We need the rear housing of a panel controller, 20,000 a year, V-0, shedding 3 W without a fan. Datum: face centre, z = 0 at the bezel's edge, rear negative.

- It passes and centres in a 67 mm square cutout; panel front at z = -1.6.
- Corner screws at (±31.5, ±31.5) carry 7 mm washers and panel clamps. The clamps' inner edges run 3.6 mm from the screw axes, and the case must keep the clamps from turning.
- Power board: 59.5 mm square, underside z = -29.5. M2.5 x 8 screws at (±27, ±22) hold case and board to spacers. Back the board near (±9, ±29) against a 48 N rearward pull.
- Two headers, 42.6 x 8.6 mm, centred at y = ±22.5, mouths at z = -41.5; a ridge along their outer sides reaches y = ±27.4, and latches at x = ±12.7 reach y = ±28.4.
- RS485 socket: 7.2 x 12.8 mm at (24.8, -8), mouth z = -38.7; its plug needs 13 x 13.5 mm round (23.4, -8).
- Bezel barbs, 1.8 mm wide, catch in both x walls at y = ±9.7, z = -9.3.
- The barbs' hooks, 9 mm wide, and the bezel's lips, 40 mm long and 4 mm deep inside both y walls, reach 31.45 mm from the centre at z = 0. A tab 1.2 mm wide stands through the top wall at x = 0, down to z = -4, so that the case goes on one way round only.
- No openings above the generator terminals: x over 10, top row.
- A wiring label, 30 mm square, is glued to the middle of the back.

A deep box with this many openings suits an injection moulding in PC-ABS V0. Walls are 1.5 mm, thinned to 1.3 mm at the mouth for the hooks, with 1.25° of draft.

The body is 65.5 mm wide at the rim. Eight small ribs bring it to 66.8 mm and centre it in the cutout. The corners are hollowed to about 3.9 mm from the screw axes, which clears the 7 mm washers and the clamps, and the case's sides keep the clamps from turning.

Four towers stand on the power board, and the screws clamp it there. The rim therefore stops 0.3 mm short of the bezel, so the case seats in one plane only. Thin ledges back the board between the towers against the 48 N pull.

Air passes through five slots in the bottom wall and three in the top, each 1.8 x 13.5 mm. The top three stay at x = 1 or less, away from the generator terminals. Slides form these slots and the windows.

The model, in FreeCAD:

```python
"""Case."""

from math import radians, sqrt, tan

import FreeCAD as App
import Part
from FreeCAD import Vector

DRAFT = 1
PLAY = 0.1
RIB = 1.1
LIP_L = 40
LIP_H = 4
LEG_AT = (9, 28)
CUTOUT = 67
CASE, CASE_H, CASE_WALL, CASE_DRAFT = 65.5, 41.5, 1.5, 1.25
CORNER, CORNER_HOLLOW, CORNER_R, BACK_R = 7, 0.7, 2.5, 0.6
VENT_W, VENT_L, VENT_PITCH, VENTS, VENT_Z = 1.8, 13.5, 7, 5, -18.3
TOP_VENTS = 3  # none lies over the generator terminals
WINDOW_W, WINDOW_H, WINDOW_Y, WINDOW_TOP = 2.2, 3.5, 9.7, -9
RIM_GAP = 0.3  # the case seats on the power board, so rim and barbs stand clear
MOUTH_WALL, MOUTH_L, LEAD_IN = 1.3, 13, 0.6
CENTRING_AT, CENTRING_L = 20, 4.5
SCREW_WELL, TOWER_WALL, GATE_DIMPLE, SPRUE_R = (6, 6, 2), 1.2, (9, 0.6), 2
GATE_X = -20.5  # on the bare back, beside the wiring label
BOARD = 59.5
SCREW_HOLE = 2.7
SPACER_AT = (27, 22)
POLES = 8
POLE_PITCH = 5.08
TERMINAL_Y = 22
PLUG_L = POLES * POLE_PITCH
PLUG_OUT = 10.5
PLUG_BASE = 3.8
HEADER_L = PLUG_L + 2
HEADER_W = 8.6
HEADER_H = 12
LATCH_X, LATCH_Y, LATCH_W = 2.5 * POLE_PITCH, PLUG_BASE - HEADER_W, 3
PORT = (7.2, 12.8, 9.2)
PORT_AT = (25.4, -8)
PORT_OFFSET = -0.6
PORT_WELL, PORT_WELL_X = (13.4, 13.8, 0.6), 23.4  # takes the plug of the service lead
RIM_Z = PLUG_OUT + CASE_H
POWER_Z = PLUG_OUT + HEADER_H


def corners(x, y):
    return [(i * x, j * y) for i in (-1, 1) for j in (-1, 1)]


def rectangle(width, length, r, at, z):
    """A wire round a rectangle centred at a point, with corners of radius r or sharp ones."""
    x, y = width / 2 - r, length / 2 - r
    signs = ((1, 1), (-1, 1), (-1, -1), (1, -1))
    centres = [Vector(at[0] + i * x, at[1] + j * y, z) for i, j in signs]
    if not r:
        return Part.makePolygon(centres + centres[:1])
    arcs = [Part.makeCircle(r, centre, Vector(0, 0, 1), 90 * i, 90 * i + 90) for i, centre in enumerate(centres)]
    edges = []
    for arc, following in zip(arcs, arcs[1:] + arcs[:1]):
        edges += [arc, Part.makeLine(arc.Vertexes[-1].Point, following.Vertexes[0].Point)]
    return Part.Wire(edges)


def drafted(width, length, r, at, z, height, draft):
    """A block from z to z + height that narrows on its way by the draft angle."""
    less = abs(height) * tan(radians(draft))
    end = rectangle(width - 2 * less, length - 2 * less, r - less if r else 0, at, z + height)
    return Part.makeLoft([rectangle(width, length, r, at, z), end], True, True)


def case_inside(z):
    """Half the width inside the case's mouth at height z."""
    return CASE / 2 - MOUTH_WALL + z * tan(radians(CASE_DRAFT))


def case_outline(z, inset):
    """The square with hollowed, rounded corners at height z."""
    less = inset - z * tan(radians(CASE_DRAFT))
    half = CASE / 2 - less
    r = CORNER_R - inset
    hollow_r = CORNER ** 2 / (4 * CORNER_HOLLOW) + CORNER_HOLLOW / 2
    hollow_at = ((CASE - CORNER) / sqrt(2) - CORNER_HOLLOW + hollow_r) / sqrt(2)
    hollow_r += less

    # each rounding touches a side and the hollow
    x = half - r
    y = hollow_at - sqrt((hollow_r + r) ** 2 - (hollow_at - x) ** 2)
    centre = Vector(x, y, z)
    to_hollow = (Vector(hollow_at, hollow_at, z) - centre).normalize()
    rounding = [
        Vector(half, y, z),
        centre + (Vector(1, 0, 0) + to_hollow).normalize() * r,
        centre + to_hollow * r,
    ]
    middle = hollow_at - hollow_r / sqrt(2)
    quarter = [Vector(half, -y, z)] + rounding + [Vector(middle, middle, z)]
    quarter += [Vector(p.y, p.x, z) for p in reversed(rounding)]

    edges = []
    for i in range(4):
        turn = App.Rotation(Vector(0, 0, 1), 90 * i)
        p = [turn.multVec(point) for point in quarter]
        edges.append(Part.LineSegment(p[0], p[1]).toShape())
        edges += [Part.Arc(p[j], p[j + 1], p[j + 2]).toShape() for j in (1, 3, 5)]
    return Part.Wire(edges)


def case_body(inset=0):
    """The case's outer form, or the room inside it: a tapering square with hollowed corners."""
    bottom = inset - CASE_H
    body = Part.makeLoft([case_outline(z, inset) for z in (-RIM_GAP, bottom)], True, True)
    return body.makeFillet(BACK_R, [e for e in body.Edges if e.CenterOfMass.z < bottom + 0.01])


def case_room():
    """The room inside the case, round all that stands on its back wall."""
    board = POWER_Z - RIM_Z
    room = case_body(CASE_WALL)
    # tracks with a lead-in for hooks and lips
    along_x, along_y = [], []
    for z, more in ((-RIM_GAP, LEAD_IN), (-RIM_GAP - 3 * LEAD_IN, 0), (-MOUTH_L, 0)):
        width, length = 2 * (case_inside(z) + more), LIP_L + 2 * (1 + more)
        along_x.append(rectangle(width, length, 0, (0, 0), z))
        along_y.append(rectangle(length, width, 0, (0, 0), z))
    for sections in (along_x, along_y):
        room = room.fuse(Part.makeLoft(sections, True, True))
    # notch for the bezel's tab
    room = room.fuse(drafted(2 * RIB, 4 * CASE_WALL, 0, (0, CASE / 2), -RIM_GAP, -LIP_H - RIM_GAP, 3 * DRAFT))
    room = room.removeSplitter()
    # towers are screwed down on the power board, and ledges back it against the pull of a plug
    for at in corners(SPACER_AT[0] + SCREW_WELL[0] / 2, SPACER_AT[1]):
        room = room.cut(drafted(2 * (SCREW_WELL[0] + TOWER_WALL), SCREW_WELL[1] + 2 * TOWER_WALL,
                                SCREW_WELL[2] + TOWER_WALL, at, board, -HEADER_H, -DRAFT / 2))
    for at in corners(LEG_AT[0], BOARD / 2):
        room = room.cut(drafted(RIB, 3, 0, at, board, -HEADER_H, -DRAFT / 2))
    # the wall follows the RS485 well and the gate's dimple
    room = room.cut(drafted(PORT_WELL[0] + 2 * CASE_WALL, PORT_WELL[1] + 2 * CASE_WALL, 1, (PORT_WELL_X, PORT_AT[1]),
                            board + CASE_WALL - PORT[2], PORT[2] - HEADER_H - CASE_WALL, -DRAFT))
    room = room.cut(Part.makeCone(GATE_DIMPLE[0] / 2 + CASE_WALL, GATE_DIMPLE[0] / 2, GATE_DIMPLE[1],
                                  Vector(GATE_X, 0, CASE_WALL - CASE_H)))
    return room.removeSplitter()


back = -CASE_H
case = case_body()

# ribs centre the case in the cutout
half = [(CUTOUT / 2 - PLAY, -RIM_GAP), (CUTOUT / 2 - 2 * PLAY, -CENTRING_L), (CASE / 2 - 1, -2 * CENTRING_L)]
outline = half + [(-x, z) for x, z in reversed(half)]
points = [Vector(x, -RIB / 2, z) for x, z in outline]
rib = Part.Face(Part.makePolygon(points + points[:1])).extrude(Vector(0, RIB, 0))
for side in (1, -1):
    across = rib.translated(Vector(0, side * CENTRING_AT, 0))
    case = case.fuse(across)
    case = case.fuse(across.rotated(Vector(0, 0, 0), Vector(0, 0, 1), 90))
case = case.removeSplitter()

case = case.cut(case_room())

for count, side in ((VENTS, -1), (TOP_VENTS, 1)):
    for i in range(count):
        x = (count - VENTS) * VENT_PITCH / 2 + (i - (count - 1) / 2) * VENT_PITCH
        corner = Vector(x - VENT_W / 2, side * CASE / 2 - 2 * CASE_WALL, VENT_Z - VENT_L / 2)
        case = case.cut(Part.makeBox(VENT_W, 4 * CASE_WALL, VENT_L, corner))
for y in (-WINDOW_Y, WINDOW_Y):
    corner = Vector(-CASE / 2, y - WINDOW_W / 2, WINDOW_TOP - WINDOW_H)
    case = case.cut(Part.makeBox(CASE, WINDOW_W, WINDOW_H, corner))

# the back: openings for the headers and their plugs' latches, wells for the RS485 plug and the screws
openings = [rectangle(HEADER_L + 0.8, HEADER_W + 1.4, 0.6, (0, side * (TERMINAL_Y + 0.8)), back) for side in (-1, 1)]
openings += [rectangle(LATCH_W + 1, 5, 0.6, at, back) for at in corners(LATCH_X, TERMINAL_Y - LATCH_Y)]
for opening in openings:
    case = case.cut(Part.Face(opening).extrude(Vector(0, 0, 2 * CASE_WALL)))
case = case.cut(drafted(*PORT_WELL, (PORT_WELL_X, PORT_AT[1]), back, HEADER_H - PORT[2], DRAFT))
for at in corners(*SPACER_AT):
    case = case.cut(drafted(*SCREW_WELL, at, back + HEADER_H - CASE_WALL, -HEADER_H, -DRAFT))
width, length = PORT[0] + 0.6, PORT[1] + 0.6
corner = Vector(PORT_AT[0] + PORT_OFFSET - width / 2, PORT_AT[1] - length / 2, back)
case = case.cut(Part.makeBox(width, length, HEADER_H / 2, corner))
for x, y in corners(*SPACER_AT):
    case = case.cut(Part.makeCylinder(SCREW_HOLE / 2 + PLAY, HEADER_H, Vector(x, y, back)))
gate = Vector(GATE_X, 0, back)
case = case.cut(Part.makeCone(GATE_DIMPLE[0] / 2, GATE_DIMPLE[0] / 2 - 1, GATE_DIMPLE[1], gate))
case = case.fuse(Part.makeCylinder(SPRUE_R, GATE_DIMPLE[1], gate))  # the sprue's stub, clipped level with the back

result = case.removeSplitter()
Part.show(result)
```
